This closes the gearbox in a robot vacuum's wheel arm and forms the arm's outer pivot. Left and right gear cases are mirror images; one cover should fit both, 400,000 a year.

Datum: pivot axis on the case's open face, x toward the axle, z outward, mm. The case has ends of R14 at x 0 and R20.7 at x 52.6, and a rim 1.6 thick. ST2.2 screws go in at (-9.5, 0) and (37, ±18.6). Gear pins of 2 diameter stand at x 13.5 and 30.9, and reach z 4.3 and 2.3. At x 52.6 the cover holds a bush, 8 outside and 4 long, flush with the open face; the axle ends at z 3.6.

The pivot turns 25° in a 6.4 hole, in a wall whose face is at z 6.2. Expect up to 50 N at the bush, and 30 N across and 15 N along the pivot. Keep dust out and grease in.

Bush, pins and pivot have to stay in line under load, so the cover is injection moulded in glass-filled nylon, PA6-GF30. Everything lies on the x axis or in pairs about it, which lets one mould serve both arms.

The plate is 1.7 mm thick and follows the case. Axle and gear pins enter first, and the pins, with only 0.05 mm of room a side, locate the cover before the screws do. They stand 17.4 mm apart, though, and alone would let it swing 0.17 mm either way at the bush, where the axle can tilt along. A lip 1.4 mm deep follows them into the case at both ends with 0.1 mm of room, so it shields the joint there and limits that swing to 0.1 mm.

The bush is pressed into a 7.95 mm seat. That seat and the pin holes are blind, which keeps dust out. The pin holes are 2.1 mm and have 0.2 mm of room beyond the pins. Their wide lead-ins help to find the pins under the cover, the one at x 13.5 first and the other 2 mm later.

The pivot is a 6 mm stub, 3 mm long. Its shoulder at z 6.1 runs 0.1 mm from the wall and takes side thrust. The stub's root is cored out to avoid a thick lump that would sink.

CAD program (CadQuery, mm):

```python
"""Gear cover."""

from math import sqrt
import cadquery as cq

DRAFT = 1
LEAD_IN = 0.3
OUT = 200  # well outside the body
SMALL_CLEAR = 2.4
WHEEL_WELL = [(99, -59.6), (131.8, -59.6), (135.6, -53), (135.6, 29), (122, 30), (122, 46.6), (99, 46.6)]
X_ARM = 117
PINION = 12
WHEEL_STAGES = [(0.5, 42), (0.6, 46), (0.7, 50)]  # module, teeth of the larger gear
S_FIRST, S_SECOND, ARM = (sum(m * (PINION + z) / 2 for m, z in WHEEL_STAGES[:k]) for k in (1, 2, 3))
CASE_WALL, CASE_DEPTH = 1.7, 12.4
CASE_R = (14, 20.7)
CASE_SCREWS = [(-9.5, 0), (37, 18.6), (37, -18.6)]
STUB_D = 6
GEAR_PIN = 2
WHEEL_PIN_L = 16
WHEEL_PIN_FEET = (0.7, -1.3)
BUSH, BUSH_SEAT = (5, 8, 4), 7.95


def lathe(*points):
    """Revolves an outline of (radius, height) about the z axis."""
    return cq.Workplane("XZ").polyline(points).close().revolve(360, (0, 0), (0, 1))


def bore(d, floor, place, lead=LEAD_IN):
    """The tool for a hole along z from the joint, with a lead-in at its mouth."""
    tool = lathe((0, 0), (d / 2 + lead, 0), (d / 2, lead), (d / 2, floor), (0, floor))
    return tool.translate((*place, 0))


def boss(d, top, place):
    """A drafted boss, rooted in the cover's wall."""
    return cq.Workplane("XY", origin=(*place, 1)).circle(d / 2).extrude(top - 1, taper=DRAFT)


def case_outline(grow=0):
    small, large = CASE_R
    x, y = ARM - 3.4, sqrt(large ** 2 - 3.4 ** 2)
    outline = (
        cq.Workplane("XY")
        .moveTo(0, -small)
        .lineTo(20, -small)
        .lineTo(29, -16.8)
        .lineTo(x, -y)
        .threePointArc((ARM + large, 0), (x, y))
        .lineTo(29, 16.8)
        .lineTo(20, small)
        .lineTo(0, small)
        .threePointArc((-small, 0), (0, -small))
        .close()
    )
    return outline.offset2D(grow, "intersection") if grow else outline


def spigot(grow, x0, x1, depth):
    """A cover's lip, which enters its case between x0 and x1; the origin is on the joint."""
    profile = (
        cq.Sketch()
        .face(case_outline(grow - 0.1).val())
        .face(case_outline(grow - 1.4).val(), mode="s")
        .push([((x0 + x1) / 2, 0)])
        .rect(x1 - x0, 2 * OUT, mode="i")
        .reset()
    )
    return cq.Workplane("XY").placeSketch(profile).extrude(depth, taper=8).mirror("XY")


_, bush_d, bush_l = BUSH
shoulder = WHEEL_WELL[2][0] - 0.1 - X_ARM - CASE_DEPTH

cover = case_outline().extrude(CASE_WALL)
cover = cover.union(cq.Workplane("XY").pushPoints(CASE_SCREWS[1:]).circle(5.2 / 2).extrude(CASE_WALL))
for x0, x1 in [(-5, 12), (ARM - 4, OUT)]:
    cover = cover.union(spigot(0.1 - CASE_WALL, x0, x1, 1.4))

cover = cover.union(boss(bush_d + 3.6, bush_l + 1.2, (ARM, 0)))
cover = cover.union(
    lathe(
        (0, 1),
        (4.4, 1),
        (4.3, shoulder),
        (STUB_D / 2, shoulder),
        (STUB_D / 2, shoulder + 2.6),
        (STUB_D / 2 - 0.4, shoulder + 3),
        (0, shoulder + 3),
    )
)
cover = cover.cut(cq.Workplane("XY").circle(3.4 / 2).extrude(shoulder + 1.5, taper=DRAFT))
cover = cover.cut(bore(BUSH_SEAT, bush_l, (ARM, 0)))

for pin, foot in zip([(S_FIRST, 0), (S_SECOND, 0)], WHEEL_PIN_FEET):
    floor = foot + WHEEL_PIN_L + 0.2 - CASE_DEPTH
    cover = cover.union(boss(5, floor + 1, pin))
    cover = cover.cut(bore(GEAR_PIN + 0.1, floor, pin, lead=0.5))

cover = cover.cut(cq.Workplane("XY").pushPoints(CASE_SCREWS).circle(SMALL_CLEAR / 2).extrude(CASE_WALL))

result = cover
```
